A vacuum gripper lifts cartons with two long chambers cut from a hollow aluminium section. This piece closes a chamber's end. Positions are from the centre of the end face.

- Section: 140 wide, 57 high
- M5 threads at ±62 across and ±21 up, 12 mm deep
- A rubber gasket, 1 mm thick, pressed to 0.85
- A foam pad is stuck to the underside and runs 10 mm past the chamber's end; it needs support there, or cartons peel it off
- Inside, 0.6 bar below the air outside
- Nothing may stand proud to catch on neighbouring cartons
- 400 a year

Vacuum pulls the piece inward, so the screws only have to squeeze the gasket. What sets the thickness is the foam and the screw heads.

At 11 mm thick, and 0.85 off the chamber, the cap's underside carries the pad out to its edge. The same 11 mm let M5 heads sink 5.5 mm deep, just below the surface, with another 5.5 mm of metal under them. An M5 × 16 screw then enters the chamber by 9.6 mm. Four screws near the corners press the gasket all round, though not evenly: over the 124 mm between them the plate bows by 0.04 to 0.1 mm, depending on how far the rubber can spread. Midway the gasket is then pressed by 0.05 to 0.11 mm instead of 0.15, and the vacuum pulls the plate in further there.

The outline follows the section, 140 × 57, with 5 mm corners, and a 1.5 mm chamfer round the outer edge lets it slide past cartons.

It is milled from 6061 plate in one clamping for outline, chamfer and counterbores. Even 400 a year would not repay a die. Paint finishes it.

The part in CadQuery (millimetres):

```python
"""Chamber cap."""

import cadquery as cq


def grid(xs, ys):
    return [(x, y) for k, x in enumerate(xs) for y in (ys[::-1] if k % 2 else ys)]


def both(v):
    return [-v, v]


CLEAR = {3: 3.4, 4: 4.5, 5: 5.5, 6: 6.6, 8: 9, 10: 11, 12: 13.5, 16: 18, 20: 20.5, 22: 22.5}
SINK = {4: 8, 5: 10, 6: 11, 8: 15, 10: 18, 12: 20, 16: 26}
CHAMBER_WIDTH, CHAMBER_HEIGHT = 140, 57
CAP_T, CAP_SINK, CAP_EDGE, CAP_SCREWS = 11, 5.5, 1.5, grid(both(62), both(21))

result = (
    cq.Workplane("XY")
    .box(CHAMBER_WIDTH, CHAMBER_HEIGHT, CAP_T, centered=(True, True, False))
    .edges("|Z")
    .fillet(5)
    .faces(">Z")
    .edges()
    .chamfer(CAP_EDGE)
    .faces(">Z")
    .workplane()
    .pushPoints(CAP_SCREWS)
    .cboreHole(CLEAR[5], SINK[5], CAP_SINK)
)
```
